The cap is the whole front of a push-button module for a toy robot, and must work wherever a child presses it. From the module's back, its housing has an opening 32 mm square with 7.25 mm corner radii between 12 and 15 mm; below that the cavity is 33.5 mm square. A switch 6 mm square, 9 mm over its legs, sits in the middle of a board whose top is at 5.8 mm. A silicone buffer, 4 mm across and 4 mm long, stands on it from 10.5 mm and pushes the cap outward; the switch closes after 0.95 mm. Ribs support the board on its diagonals, 2.2 to 7.5 mm from centre, and fastener heads at (±12, ±12) reach 6.4 mm. It must survive a 110 N push; 10,000 a year.

Two things matter: closing from a corner press, and keeping 110 N off the switch. I mould the cap in ABS, with every stop built in.

Its skirt is 31.6 mm square, with 0.2 mm play a side. A 33.1 mm flange behind the opening keeps it captive. A cup with a 3.9 mm bore grips the buffer.

Four legs at (±4.2, ±4.2) stop on the board after 1.5 mm, over its ribs. At their 2.04 mm tips, 110 N in the middle gives 110/13 = 8.5 MPa. Right over one leg it gives 110/3.26 = 34 MPa, still under the 40 MPa or so at which ABS yields. They stand close round the switch because a corner press tips the cap about the opposite flange corner, 20.2 mm away. With the legs' outer edge 7 mm from centre, the middle still moves 1.5 × 20.2/27.2 = 1.1 mm, enough to close it.

Four shorter legs stand 2.2 mm above the fastener heads and limit the tipping. Their outer edges are 18.2 mm from centre, so when a corner press lands a close leg, the short one beyond it has only 2.2 − 1.5 × 38.4/27.2 = 0.08 mm left, and soon shares the load. The front has a 25 mm crown, 1.6 mm high.

CAD program (build123d, mm):

```python
"""Button cap."""

from build123d import *

DRAFT = 1
CORE_DRAFT = 0.6
STUD_HEAD_D = 2.6
STUD_HEAD_T = 0.6
PANEL_EDGE = 0.2
BOARD_T = 1
MODULE_W, MODULE_R, MODULE_T = 37.5, 10, 15
BOARD_Z = 4.8
POST_PITCH = 24
BOARD_TOP = BOARD_Z + BOARD_T
CAP_OPENING, CAP_PLAY, CROWN_D, CROWN_H = 32, 0.2, 25, 1.6
CAP_WALL, CAP_FLANGE_W, CAP_FLANGE_T, CAP_GUIDE = 1.5, 33.1, 1, 3
CAP_SHOULDER_Z = MODULE_T - CAP_GUIDE
SWITCH_H = 5
CAP_PRELOAD = 0.3
KNOB_Z = BOARD_TOP + SWITCH_H - CAP_PRELOAD
BUFFER_D, BUFFER_H, BUFFER_GRIP, CUP_D, CUP_DEPTH = 4, 4, 0.1, 6, 1.5
CAP_STROKE, STOP_PITCH, STOP_D, CAP_TIP = 1.5, 8.4, 2.2, 2.2
DOWN = (Align.CENTER, Align.CENTER, Align.MAX)


def level(z):
    return Plane.XY.offset(z)


def module_r(width):
    """Corner radius of an outline that runs parallel to a flat module's side."""
    return MODULE_R - (MODULE_W - width) / 2


def ball_r(across, high):
    return (across ** 2 / 4 + high ** 2) / (2 * high)


width, crown_r = CAP_OPENING - 2 * CAP_PLAY, ball_r(CROWN_D, CROWN_H)
room, foot, top = width - 2 * CAP_WALL, CAP_SHOULDER_Z - CAP_FLANGE_T, MODULE_T + CROWN_H
with BuildPart() as crown:
    with Locations((0, 0, top - crown_r)):
        Sphere(crown_r)
    split(bisect_by=level(MODULE_T))
with BuildPart() as cap:
    with BuildSketch(level(foot)):
        RectangleRounded(CAP_FLANGE_W, CAP_FLANGE_W, module_r(CAP_FLANGE_W))
    extrude(amount=CAP_FLANGE_T)
    with BuildSketch(level(CAP_SHOULDER_Z)):
        RectangleRounded(width, width, module_r(width))
    extrude(amount=CAP_GUIDE)
    chamfer(cap.edges().group_by(Axis.Z)[-1], PANEL_EDGE)
    add(crown.part)
    with BuildSketch(level(foot)):
        RectangleRounded(room, room, module_r(room))
    extrude(amount=MODULE_T - CAP_WALL - foot, taper=DRAFT, mode=Mode.SUBTRACT)
    with Locations((0, 0, -CAP_WALL)):
        add(crown.part, mode=Mode.SUBTRACT)
    with BuildSketch(level(top - CAP_WALL)):  # cup for the buffer
        Circle(CUP_D / 2)
    extrude(amount=KNOB_Z + BUFFER_H - CUP_DEPTH - top + CAP_WALL, taper=CORE_DRAFT)
    with Locations((0, 0, KNOB_Z + BUFFER_H)):
        Cylinder((BUFFER_D - BUFFER_GRIP) / 2, CUP_DEPTH, align=DOWN, mode=Mode.SUBTRACT)
    with BuildSketch(level(top - CAP_WALL)):  # legs that stop on the board, over the base's ribs
        with GridLocations(STOP_PITCH, STOP_PITCH, 2, 2):
            Circle(STOP_D / 2)
    extrude(amount=BOARD_TOP + CAP_STROKE - top + CAP_WALL, taper=CORE_DRAFT)
    with BuildSketch(level(MODULE_T - CAP_WALL)):  # legs that meet the fastener heads when the cap is tipped
        with GridLocations(POST_PITCH, POST_PITCH, 2, 2):
            Circle(STUD_HEAD_D / 2)
    extrude(amount=BOARD_TOP + STUD_HEAD_T + CAP_TIP - MODULE_T + CAP_WALL, taper=CORE_DRAFT)

result = cap.part
```
